This part carries and turns a driven 500 mm crane wheel. From the wheel's mid-plane, the hub runs 70 mm each way, with a bore of 85 mm and a 22 mm keyway. Spherical roller bearings of 80 mm bore sit from 108 to 141 mm on both sides, each held outside by a DIN 471 ring. Inner lip seals run on 95 mm at 91 to 103 mm; on the drive side a loose spacer of 80.2 mm bore provides that surface and fills the gap from hub to bearing. On the drive side only, a 70 mm lip seal runs at 161 to 171 mm, and a gearmotor's hollow shaft, bore 60 mm with an 18 mm keyway, reaches from 180 to 400 mm. The wheel carries 133 kN, is pushed sideways at its rim with up to 26 kN, and takes up to 2.4 kNm. Dust and damp surround it. Forty are needed a year.

The wheel and all that lies on its drive side go on from that end, so the diameters step down that way: 85 mm for the wheel, 80 for the bearing, 70 for the seal, 60 for the gearmotor. The fixed 95 mm collar locates the wheel and the far bearing, and one seal runs on it.

Taking 133 kN at mid-hub, bending is 66.5 × 0.1245 = 8.3 kNm. The side push adds 26 × 0.25 / 2 = 3.3 kNm, which makes about 190 MPa at 85 mm. It reverses each turn, so I use 42CrMo4. At the 60 mm end, 2.4 kNm gives 57 MPa in shear.

All five steps in diameter have an inside radius of 0.8 mm. In sharp corners reversed bending would start cracks, and a grinding wheel couldn't reach into them. The radius clears the bearings' rounded corners and the 1 mm chamfers in the bores of the wheel and the hollow shaft.

It is turned, keyseated and ground. The wheel seat is 85.06 mm, so the hub is shrunk on hot, with its key as a second hold. The gearmotor slides on, and there a 100 mm key takes the torque. The end stops at 399 mm, 1 mm short of the hollow shaft, so that a washer on the M16 thread clamps the gearmotor and not the axle.

The model, in FreeCAD:

```python
"""Bridge drive axle."""

import FreeCAD as App
import Part
from FreeCAD import Vector

LEAD_IN = 1
ROOT_R = 0.8  # inside corners of the steps; it clears the 1 mm chamfers of the bores
SIDES = (-1, 1)
KEYS = {40: (12, 8, 5), 55: (16, 10, 6), 60: (18, 11, 7), 80: (22, 14, 9), 85: (22, 14, 9), 145: (36, 20, 12)}  # DIN 6885 by shaft: width, height, depth in the shaft
KEY_GRIP = 0.02
BEARING_Z = 108
BEARING_END = 141
CIRCLIP_GROOVE = (76.5, BEARING_END, BEARING_END + 2.65)
BEARING_SEAT, WHEEL_BORE, WHEEL_SEAT, COLLAR_D, NECK_D, NECK_END = 80.02, 85, 85.06, 95, 70, 180
WHEEL_W = 140
AXLE_END = BEARING_END + 8
AXLE_ROWS = [(BEARING_SEAT, -AXLE_END, -BEARING_Z), (COLLAR_D, -BEARING_Z, -WHEEL_W / 2), (WHEEL_SEAT, -WHEEL_W / 2, WHEEL_W / 2 - 1), (BEARING_SEAT, WHEEL_W / 2 - 1, AXLE_END)]
WHEEL_KEY_L, DRIVE_KEY_L, DRIVE_KEY_Z = 100, 100, 260
TAP_DEPTH, TAP_DRILL_DEPTH = 36, 44  # blind M16 holes
BRIDGE_DRIVE = dict(bore=60, wide=320, deep=210, offset=260, motor_d=260, motor_l=520)


def rounds(rows):
    return [Part.makeCylinder(d / 2, end - start, Vector(0, 0, start)) for d, start, end in rows]


def rings(shape, places):
    """The circular edges at the given diameters and heights."""
    return [
        e for e in shape.Edges
        if isinstance(e.Curve, Part.Circle)
        and any(abs(2 * e.Curve.Radius - d) < 1e-3 and abs(e.Curve.Center.z - z) < 1e-3 for d, z in places)
    ]


def blind_m16(top):
    thread, drill = rounds([(16, top - TAP_DEPTH, top), (14, top - TAP_DRILL_DEPTH, top)])
    return thread.fuse(drill)


def key_outline(shaft, length, middle, grip=0):
    """A round-ended key on the floor of its seat, on the shaft's +x side."""
    width, _, depth = KEYS[shaft]
    x = shaft / 2 - depth
    r = (width - grip) / 2
    low, high = middle - length / 2 + r, middle + length / 2 - r
    a, b = Vector(x, -r, low), Vector(x, -r, high)
    c, d = Vector(x, r, high), Vector(x, r, low)
    return Part.Face(Part.Wire([
        Part.LineSegment(a, b).toShape(),
        Part.Arc(b, Vector(x, 0, high + r), c).toShape(),
        Part.LineSegment(c, d).toShape(),
        Part.Arc(d, Vector(x, 0, low - r), a).toShape(),
    ]))


def drive_end(drive):
    return NECK_END + drive["deep"] + 10


def circlip_groove(side=1):
    root, *flanks = CIRCLIP_GROOVE
    flanks = sorted(side * z for z in flanks)
    outer, inner = rounds([(COLLAR_D, *flanks), (root, *flanks)])
    return outer.cut(inner)


drive = BRIDGE_DRIVE

stub = [(NECK_D, AXLE_END, NECK_END), (drive["bore"] - 0.02, NECK_END, drive_end(drive) - 1)]
rows = AXLE_ROWS + stub
steps = list(zip(rows, rows[1:]))

first, *others = rounds(rows)
axle = first.multiFuse(others).removeSplitter()

rims = [(rows[0][0], rows[0][1]), (rows[-1][0], rows[-1][2])]
rims += [(max(a[0], b[0]), b[1]) for a, b in steps]
axle = axle.makeChamfer(LEAD_IN, rings(axle, rims))

roots = [(min(a[0], b[0]), b[1]) for a, b in steps]
axle = axle.makeFillet(ROOT_R, rings(axle, roots))

for s in SIDES:
    axle = axle.cut(circlip_groove(s))
axle = axle.cut(key_outline(WHEEL_BORE, WHEEL_KEY_L, 0, KEY_GRIP).extrude(Vector(WHEEL_BORE, 0, 0)))
axle = axle.cut(key_outline(drive["bore"], DRIVE_KEY_L, DRIVE_KEY_Z, KEY_GRIP).extrude(Vector(WHEEL_BORE, 0, 0)))
axle = axle.cut(blind_m16(stub[-1][2]))

result = axle
Part.show(result)
```
